Background: fuses lie behind a flat, sloping face at the front of a robot's plastic skirt. A flush lid, 3 mm thick, closes the opening; something must stand behind it to take its screws.

Measured down the slope from its top edge, x from the middle:
- lid: 112 mm wide from 26 to 172, then narrowing to 44 at 252, with an end bowed out by 6; corners R4;
- the opening in the 3 mm ABS wall is 0.6 mm larger all round;
- lid screws: M3 x 6 at (±49, 33), (±49, 165) and (0, 250), opened repeatedly;
- the part is fixed to the wall's inner face, with no fastener showing outside;
- a hand's fingers must reach the fuses through it;
- 100 a year.

The lid has to sit flush, so the part is a flat ring on the wall's inner face: the lid, as thick as the wall, then rests on it. ABS would soon lose M3 threads that are used again and again. I take 3 mm 5052 sheet, laser cut, with the five threads tapped in it; that is six turns, and all that an M3 x 6 reaches after the lid.

The outline follows the lid, 7 mm larger. This leaves a bonding land of 6.4 mm round the opening, so no screw shows outside.

Inside, the ring is cut away as far as the screws allow. The way through is 82 mm wide and runs from 41 to 238 mm down the slope, narrowing with the lid. At the side screws at least 6.5 mm of metal remains to the inner edge. The inner corners are rounded by 8 mm for the fingers.

The part in CadQuery (millimetres):

```python
"""Hatch frame. The origin lies under the middle of the slope's top edge, deeper by the wall's 3 mm, square to the slope; y runs up the slope, so places down it are negative, and z = 0 is the face bonded to the wall."""

import cadquery as cq

HATCH_TOP, HATCH_KNEE, HATCH_END, HATCH_W, HATCH_END_W = 26, 172, 252, 112, 44  # measured down the facet
HATCH_SCREWS = [(-49, -33), (49, -33), (-49, -165), (49, -165), (0, -250)]
SHEET = 3


def hatch_outline(grow=0):
    half, end = HATCH_W / 2, HATCH_END_W / 2
    wire = (
        cq.Workplane("XY")
        .moveTo(end, -HATCH_END)
        .lineTo(half, -HATCH_KNEE)
        .lineTo(half, -HATCH_TOP)
        .lineTo(-half, -HATCH_TOP)
        .lineTo(-half, -HATCH_KNEE)
        .lineTo(-end, -HATCH_END)
        .threePointArc((0, -HATCH_END - 6), (end, -HATCH_END))
        .close()
        .val()
    )
    wire = wire.fillet2D(4, wire.Vertices())
    return wire.offset2D(grow)[0] if grow else wire


opening = (
    cq.Workplane("XY", origin=(0, -137, 0))
    .polyline([(-41, 96), (-41, -28), (-14, -101), (14, -101), (41, -28), (41, 96)])
    .close()
    .extrude(SHEET, both=True)
    .edges("|Z")
    .fillet(8)
)

result = (
    cq.Workplane("XY")
    .add(hatch_outline(7))
    .toPending()
    .extrude(-SHEET)
    .cut(opening)
    .pushPoints(HATCH_SCREWS)
    .hole(3)
)
```
